- Covers the open channel in the top of a carriage table, 148 × 150, and must lift off by hand.
- Datum: the table's centre, on its deck; x is the direction of travel.
- Channel: runs along x, 114.4 wide. A steel strip moves through it below the deck.
- Six pads stand 2 above the deck, three on each side, from y 60 to the edge at 75. They span x −74 to −27.5, −13 to 13, and 27.5 to 74.
- A customer's plate lies on the pads and may not touch the cover.
- Four 6 mm magnets lie flush in the deck at (±20.25, ±64). Beside two of them are recesses for a fingernail.
- Load: its own weight and the odd hand.
- 300 a year.

Since the table offers magnets, the sheet has to be magnetic as well as rustproof. That rules out 304 and points to 430 stainless.

One millimetre of thickness sits halfway up the 2 mm pads, so the customer's plate clears it by 1. The sheet is laser-cut flat, with no bends: 148 long and 119.2 wide, enough to rest on both sides of the 114.4 channel.

Between the pads four tabs, 13.7 wide, reach out over the magnets. They also key the cover, so it can't slide when the carriage brakes. There is 0.4 of play to each pad. The tabs end 0.8 inside the table's edge, and a nail in the recess below lifts them.

The model, in build123d:

```python
"""Table cover."""

from build123d import *

BODY_W = 150
TABLE_L = 148
LID_T = 1
PAD_Y, PAD_EDGE, PAD_PLAY = 60, 0.8, 0.4
PADS = [(-TABLE_L / 2, -27.5), (-13, 13), (27.5, TABLE_L / 2)]


def outline(corners):
    """A face from corners (x, y) or (x, y, radius)."""
    with BuildSketch(mode=Mode.PRIVATE) as face:
        with BuildLine():
            Polyline(*[c[:2] for c in corners], close=True)
        make_face()
        for radius in {c[2] for c in corners if len(c) > 2}:
            spots = [Vector(c[:2]) for c in corners if c[2:] == (radius,)]
            fillet([v for v in face.vertices() if any((Vector(v) - s).length < 1e-6 for s in spots)], radius)
    return face.sketch


def both_sides(half):
    """Corners given for x > 0, and their mirror image."""
    return half + [(-c[0], *c[1:]) for c in reversed(half)]


def prism(corners, z0, z1, mode=Mode.ADD, plane=Plane.XY):
    extrude(plane.offset(z0) * outline(corners), z1 - z0, dir=plane.z_dir, mode=mode)


def lid_outline():
    """Notched round the six pads."""
    x0, x1, inner, outer = PADS[1][1] + PAD_PLAY, PADS[2][0] - PAD_PLAY, PAD_Y - PAD_PLAY, BODY_W / 2 - PAD_EDGE
    quarter = [(TABLE_L / 2, inner, 0.5), (x1, inner), (x1, outer, 0.5), (x0, outer, 0.5), (x0, inner)]
    return both_sides([(c[0], -c[1], *c[2:]) for c in reversed(quarter)] + quarter)


with BuildPart() as p:
    prism(lid_outline(), 0, LID_T)

result = p.part
```
